Two bolts hold a grill's hood on its pivots, and each also sets a friction brake that keeps the hood open.

Datum: the outer face of the disc spring that the bolt presses, measured inward along the axis.
- The disc spring is 20 mm across with an 8.2 mm bore. Squeezed to its working height it pushes back with 600 N, at its inner edge.
- Behind it lies a bronze bush with an 8.2 mm bore. The bush carries the hood's weight.
- An M8 weld nut on the fixed side lies from 27 to 33.5 mm. A 4 mm lock nut follows it and must be fully engaged.
- The bolt is set from outside with a key and must hold its setting.
- The head is in view and may stand out 6 mm at most, with no sharp edge.
- Rain, grease and the hood's heat. 3,000 a year.

The lock nut ends at 37.5 mm, so a length of 40 mm under the head brings the tip 2.5 mm through it. The shank is 8 mm, to suit the nuts and the bush. The load is small for it: 600 N on the thread's 36.6 mm² is 16 MPa, as the bush takes the hood's weight.

The head does the real work. It is 20 mm across, as wide as the disc spring, so it covers the spring and presses evenly round its inner edge. It is only 4 mm high, with a 1 mm chamfer so that it does not catch a sleeve. A 5 mm hexagon socket, 3 mm deep, takes the key from outside. The hole drilled for it goes 5 mm deep, so the broach's chips have somewhere to go.

I turn it from 303 stainless bar, which resists rain and cuts more freely than 304. The tip is chamfered by 1 mm, to find the weld nut through the bush.

CAD program (CadQuery, mm):

```python
"""Pivot bolt."""

import math

import cadquery as cq

PIVOT_D = 8


def turned(*profile):
    return cq.Workplane("XZ").polyline(profile).close().revolve(360, (0, 0, 0), (0, 1, 0))


def hexagon(across, z0, z1):
    return (
        cq.Workplane("XY", origin=(0, 0, z0))
        .polygon(6, across / math.cos(math.pi / 6))
        .extrude(z1 - z0)
    )


PIVOT_HEAD = (20, 4)
PIVOT_L = 40
SOCKET = 5
SOCKET_DRILLED = 5

r, h, shank = PIVOT_HEAD[0] / 2, PIVOT_HEAD[1], PIVOT_D / 2
bolt = (
    turned((0, -PIVOT_L), (shank - 1, -PIVOT_L), (shank, 1 - PIVOT_L), (shank, 0), (r, 0), (r, h - 1), (r - 1, h), (0, h))
    .cut(hexagon(SOCKET, h - 3, h))
    .cut(turned((0, h), (SOCKET / 2, h), (SOCKET / 2, h - SOCKET_DRILLED + 0.3 * SOCKET), (0, h - SOCKET_DRILLED)))
)

result = bolt
```
